- Backs up the 1 mm steel skin of an oven door where the handle is screwed on.
- Datum: midway between the two handle screws, on the skin's inner face.
- M6 screws at x ±172 come from inside the door. Their heads are 10.5 mm across and 3.3 mm high.
- Outside, the handle's two feet press on the skin from x 162 to 200 on each side, over a height of 40 mm.
- The bar is 60 mm in front of the skin and is pulled with up to 40 N in any direction.
- Room: 6 mm from the skin to a channel behind it, screw heads included; hinge arms begin at x ±219.
- Warm, steamy air inside the door.
- One per door, 1,500 a year.

The handle's pull is small, but its lever is long. A downward 40 N puts 20 N on each foot, 60 mm out. The foot tips on its edge, 20 mm from the screw, so the screw pulls with 60 N on a spot of thin sheet. The skin alone would flex there at every pull.

One strip of 2 mm 304, laser-cut, spreads this pull. On its own it is eight times as stiff as the 1 mm skin. It cannot be 3 mm: with a 3.3 mm screw head that makes 6.3 mm, and there are 6. At 2 mm the heads clear the channel by 0.7 mm.

The strip is 408 × 44 mm, so it reaches 4 mm past the feet at the ends and 2 mm above and below, and the feet's edges always press on backed sheet. A single piece also sets the distance between the screws, through two 6.6 mm holes, and is easier to place than two loose pads.

The model, in CadQuery:

```python
"""Handle stiffener."""

import cadquery as cq

SIDES = (1, -1)
THICK = 2
BAR_HOLES = 172
BRACKET_H = 40
BRACKET_FOOT = (162, 200)

strip = (
    cq.Workplane("XY")
    .box(2 * (BRACKET_FOOT[1] + 4), BRACKET_H + 4, THICK, centered=(True, True, False))
    .edges("|Z")
    .fillet(4)
    .faces(">Z")
    .workplane(origin=(0, 0, THICK))
    .pushPoints([(s * BAR_HOLES, 0) for s in SIDES])
    .hole(6.6)
)

result = strip
```
